A robot arm's base carries a dark band, and a light round badge on it marks the front. The band's outside is a cone about the base's vertical axis: its radius is 59.9 mm at a height of 109 mm above the bench, and grows by 0.09 mm for each millimetre further down. The badge sits in a round field of the band, 49 mm across and centred at that height, and may stand up to 3 mm proud. It bears no load, but sleeves and cleaning cloths brush over it, so it must lie close all round. 3,000 are needed a year.

The band is curved, and that settles the shape. Across a disc 35 mm wide its surface falls away by 2.6 mm, so a flat badge would stand off at both sides and catch on cloths. I mould the badge in PC-ABS with the cone's curve already in it. Nothing then tries to spring flat and peel the bond.

Back and front follow the same cone, 1.5 mm apart, so the wall is even and doesn't sink. The back lies 0.03 mm clear of the band, which leaves room for a thin film of adhesive; there are no pins or clips to show or to pierce the band. The edge narrows toward the front by 0.05 mm per millimetre, about 3 degrees, so the mould half that forms the front and the edge draws off straight forward. At 35 mm across it leaves a dark rim of 7 mm in the field.

CAD program (build123d, mm):

```python
"""Badge."""

from build123d import *

SHOULDER_HEIGHT = 333
ARM_R = 55
BASE_FLARE = 0.09
SHOULDER_LEG = 192                        # from the shoulder's axis down to the seam on top of the base
BASE_HEIGHT = SHOULDER_HEIGHT - SHOULDER_LEG
SEAM = 0.3                                # half the gap between two links
UP = (0, 0, 1)


def rod(at, along, r, length, r_end=None):
    plane = Plane(at, z_dir=along)
    return Solid.make_cylinder(r, length, plane) if r_end is None else Solid.make_cone(r, r_end, length, plane)


BAND_T = 1.8
BADGE_Z = 109
BADGE_R = 17.5
BADGE_T = 1.5
GLUE_GAP = 0.22


def base_cone(more, z0=70, z1=BASE_HEIGHT - SEAM):
    return Rot(0, 0, 180) * rod((0, 0, z0), UP, ARM_R + more + (BASE_HEIGHT - z0) * BASE_FLARE, z1 - z0, ARM_R + more + (BASE_HEIGHT - z1) * BASE_FLARE)


with BuildPart() as badge:
    add(rod((50, 0, BADGE_Z), (1, 0, 0), BADGE_R + 0.5, 20, BADGE_R - 0.5))
    add(base_cone(GLUE_GAP + 0.03 + BAND_T + BADGE_T), mode=Mode.INTERSECT)
    add(base_cone(GLUE_GAP + 0.03 + BAND_T), mode=Mode.SUBTRACT)

result = badge.part
```
